The head of a robot arm tilts on a shaft that passes through a gearbox. On the side away from the drive, a side plate of the head is held to the shaft's end by one M8 screw. This part keeps the plate at its distance and turns with it.

Requirements:
- It stands between the inner ring of a 6004 bearing (20 mm bore, ring 27 mm outside) and the side plate, 14 mm apart.
- The shaft fills the bearing's bore and ends 0.5 mm inside the ring's face.
- The gearbox wall round it has a 34 mm hole and stands still.
- The M8 screw passes through the middle with up to 15 kN of clamp force.
- It may not touch the bearing's seal.
- Rain and mud.
- 60 a year.

The screw's force has to go through this piece into the bearing's inner ring and nowhere else. A turned ring, 14 mm long, does it.

Its outside is 26 mm. That covers most of the inner ring but stays inside its 27 mm edge, off the seal, and leaves 4 mm all round in the wall's hole, so mud doesn't jam it. The bore is 8.2 mm, so the screw centres it closely.

Both ends have 0.5 mm chamfers, and the bearing ring's own bore edge is rounded by up to 1 mm, so the contact on the ring runs at the least from 22 to 25 mm diameter, or 111 mm². With 15 kN that is 135 MPa. 6061-T6 yields at 240 MPa or more and bears this, so steel isn't needed, and the anodised piece won't rust out in the weather.

The model, in build123d:

```python
"""Fork spacer."""

from functools import cache
from build123d import *

LEAD_IN = 0.5  # chamfer on the outer edge of both ends
WASHER_D = 26
BOX_JOINT = 22
FLANGE_Y = 36


def outline(corners, mode=Mode.ADD):
    """Adds a polygon to the open sketch; a third number rounds that corner."""
    flat = [c[:2] for c in corners]
    if sum(a[0] * b[1] - a[1] * b[0] for a, b in zip(flat, flat[1:] + flat[:1])) < 0:
        flat.reverse()
    with BuildSketch(mode=Mode.PRIVATE) as shape:
        Polygon(*flat, align=None)
        for x, y, r in (c for c in corners if len(c) == 3):
            fillet(shape.vertices().sort_by_distance((x, y, 0))[0], r)
    add(shape.sketch, mode=mode)


def spun(profile, place=Location(), mode=Mode.ADD):
    """Revolves a profile of (radius, height) corners about the z axis of place."""
    with BuildPart(mode=Mode.PRIVATE) as solid:
        with BuildSketch(Plane.XZ):
            outline(profile)
        revolve(axis=Axis.Z)
    with Locations(place):
        add(solid.part, mode=mode)


def stepped(start, steps, hole=0, edge=LEAD_IN):
    """The profile of a turned piece from start through steps of (diameter, end), with both ends chamfered."""
    corners, z = [], start
    for d, end in steps:
        corners += [(d / 2, z), (d / 2, end)]
        z = end
    if edge:
        first, last = corners[0][0], corners[-1][0]
        corners = [(first - edge, start), (first, start + edge), *corners[1:-1], (last, z - edge), (last - edge, z)]
    return [(hole / 2, start), *corners, (hole / 2, z)]


@cache
def make_fork_spacer():
    with BuildPart() as spacer:
        spun(stepped(0, [(WASHER_D, FLANGE_Y - BOX_JOINT)], 8.2))
    return spacer.part


result = make_fork_spacer()
```
